What it does: holds one air cylinder midway between the two side plates of a robot gripper.

- Side plates: inner faces 390 mm apart. Each has two countersunk holes for M6, 20 mm apart across the beam, 10 mm in front of the cylinder's front face, on the piston rod's side.
- Cylinder: bolts on by its front, with a 35 mm boss that stands 21 mm out and four M6 threads on a 38 mm square, in the middle of the span.
- The piston rod's nut begins 30 mm in front of the cylinder's face and must stay clear.
- Thrust along the cylinder's axis, at every stroke: 754 N as the rod runs out, 630 N as it returns.
- It counts as payload, so keep it light.
- Dry air, lint; 800 a year.

This is a beam loaded in the middle. Taken as simply supported, 754 N over 390 mm gives 74 N m. The weakest place is across the boss hole, where a 60 mm wide bar keeps 24.5 mm. At 20 mm thickness that makes 45 MPa, far below what 6061-T6 bears, and the middle gives by about 0.3 mm.

Half the thickness would quadruple the stress to 180 MPa and bend by over 2 mm at each stroke, so I stay at 20. The side screws then meet the beam at half its thickness, with 7 mm of metal each side of the M6 threads, and 10 mm are left in front for the rod's nut.

The outline, 390 x 60 mm, and the 35.5 mm boss hole are laser-cut from plate. The four cylinder holes and the two threads in each end are drilled in a jig. The boss centres the cylinder, and its four screws only clamp.

CAD program (CadQuery, mm):

```python
"""Cylinder beam."""

import math
import cadquery as cq

PITCHES = {3: 0.5, 4: 0.7, 5: 0.8, 6: 1, 8: 1.25, 10: 1.5, 12: 1.75, 16: 2, 20: 2.5}
CLEARANCE_HOLES = {3: 3.4, 4: 4.5, 5: 5.5, 6: 6.6, 8: 9, 10: 11, 12: 13.5, 16: 17.5, 20: 22}

GRIPPER_HALF = 195
SIDE_PLATE = 12
CYLINDER_BOSS = 35
CYLINDER_BEAM = (2 * GRIPPER_HALF, 60, 20)

screw_size = 6
screw_length = 30
pitch = PITCHES[screw_size]
thread_depth = math.ceil(screw_length - SIDE_PLATE + 2 * pitch)
core_diameter = round(screw_size - pitch + 0.01, 1)
core_depth = thread_depth + math.ceil(2 * pitch)

thickness = CYLINDER_BEAM[2]

# Beam with the window for the cylinder boss and the middle cylinder screw holes
piece = (
    cq.Workplane("XY")
    .box(*CYLINDER_BEAM, centered=(True, True, False))
    .faces(">Z")
    .workplane(origin=(0, 0, 0))
    .hole(CYLINDER_BOSS + 0.5)
    .rarray(38, 38, 2, 2)
    .hole(CLEARANCE_HOLES[screw_size])
)

# Cylinder beam screw threads in both ends
for side in (-1, 1):
    end = cq.Plane(origin=(side * GRIPPER_HALF, 0, thickness / 2), xDir=(0, 1, 0), normal=(side, 0, 0))
    piece = (
        piece.copyWorkplane(cq.Workplane(end))
        .pushPoints([(-10, 0), (10, 0)])
        .hole(screw_size, thread_depth)
        .pushPoints([(-10, 0), (10, 0)])
        .hole(core_diameter, core_depth)
    )

result = piece
```
